Two ribs per housing, 120 a year, must keep a dry steel box from being crushed by 3 bar of water. Datum: the floor's upper face, at the middle of the box.

The inside is 670.5 wide up to a shoulder about 131 high, where the side walls are bent to an inside radius of 6. From there the walls lean in, 0.88 sideways for each unit of height, to the deck's underside at 233.4. Floor and walls are 4.76 thick, the deck 6.35; all are welded to the rib. It supports a strip up to 162 wide, that is 49 N/mm all round. A flat bar, 560 × 31.75 × 12.7, will be welded along the top of the rib's lower member as its flange.

Seven hoses, up to 28 thick, and several cables run lengthwise through the rib with room to be threaded in. Any leaked water must be able to run along the floor to a sensor.

Hoses need the middle and the plating needs the edge, so the rib is a closed frame cut from one 9.53 mm S355 plate, with no corner welds of its own.

The lower member is only 25 mm deep, because floor and flange bar work with it. Over the 590 mm window, 49 × 590²/12 = 1.4 kN m at the ends, and half of that in the middle; with 150 mm of floor the section has about 11.4 cm³ where the flange bar runs, so 62 MPa there at most. The bar has to stop where the corners begin to curve. With corners of 15 mm radius and a bar of 560 mm, the bare section 15 mm inside the window's ends would see about 540 MPa, half as much again as the 355 MPa of S355. So the lower corners have a radius of 80 mm, and the bar's designer is asked to shorten it from 560 to 430 mm for this rib, to end where the curves begin; a longer one would run into them. The worst bare section then lies about 60 mm inside the window's end, with 0.64 kN m on 2.66 cm³, about 240 MPa. The model below doesn't include the bar. The upper member has no flange bar and is 31 mm deep. It spans 450 mm with 0.83 kN m, and with 90 mm of plating reaches about 245 MPa, the reason for S355.

The upright legs are about 40 mm wide above the lower curves. Window corners have radii of 80 mm below and 25 mm above, where the clamped ends are loaded most. Two half-round notches of 8 mm radius at the floor, 200 mm either side of the middle, let leaked water through. The outline is 0.1 mm short at each side wall for assembly.

The model, in FreeCAD:

```python
"""Housing rib. z = 0 is the ground; the floor's upper face, the brief's datum, is at INSIDE_Z = 375.64."""

import math
import FreeCAD as App
import Part
from FreeCAD import Vector

T5 = 4.76
T10 = 9.53
T16 = 15.88
SIDES = (1, -1)  # left, right
CHASSIS_Z = (95, 355)
HOUSING_X = 340
FLOOR_Z = CHASSIS_Z[1] + T16
SHOULDER_Z = 508
DECK_X = 251
DECK_Z = 609
RIB_H = 25
LIMBER_X = 200
INSIDE_Z = FLOOR_Z + T5


def rounded_path(points, radii):
    """The edges of a closed line through points, with a radius at each corner."""
    ends, edges = [], []
    for k, (p, r) in enumerate(zip(points, radii)):
        if not r:
            ends.append((p, None, p))
            continue
        a = (points[k - 1] - p).normalize()
        b = (points[(k + 1) % len(points)] - p).normalize()
        half = a.getAngle(b) / 2
        reach = r / math.tan(half)
        ends.append((p + a * reach, p + (a + b).normalize() * (r / math.sin(half) - r), p + b * reach))
    for k, (first, middle, last) in enumerate(ends):
        if middle is not None:
            edges.append(Part.Arc(first, middle, last).toShape())
        following = ends[(k + 1) % len(ends)][0]
        if (following - last).Length > 1e-6:
            edges.append(Part.LineSegment(last, following).toShape())
    return edges


def outline(*corners):
    """A face in the XZ plane through corners (x, z) or (x, z, radius)."""
    points = [Vector(c[0], 0, c[1]) for c in corners]
    radii = [c[2] if len(c) > 2 else 0 for c in corners]
    return Part.Face(Part.Wire(rounded_path(points, radii)))


# the direction up the sloping wall
SIDE_SLOPE = (Vector(DECK_X, 0, DECK_Z) - Vector(HOUSING_X, 0, SHOULDER_Z)).normalize()

half, lean = HOUSING_X - T5 - 0.1, (HOUSING_X - DECK_X) / (DECK_Z - SHOULDER_Z)
knee, sill = SHOULDER_Z - (T5 / SIDE_SLOPE.z - T5) / lean, INSIDE_Z + RIB_H
top = half - lean * (DECK_Z - knee)
thickness = Vector(0, T10, 0)

rib = outline(
    (-half, INSIDE_Z), (half, INSIDE_Z), (half, knee, 10), (top, DECK_Z), (-top, DECK_Z), (-half, knee, 10)
).extrude(thickness)

window = [(295, sill, 80), (295, 495, 25), (225, 578, 25)]  # the flange bar ends where the lower curves begin
rib = rib.cut(outline(*window, *[(-x, z, r) for x, z, r in window[::-1]]).extrude(thickness))

for s in SIDES:  # water from a leak runs on to the probe
    rib = rib.cut(Part.makeCylinder(16 / 2, T10, Vector(s * LIMBER_X, 0, INSIDE_Z), Vector(0, 1, 0)))

result = rib
Part.show(result)
```
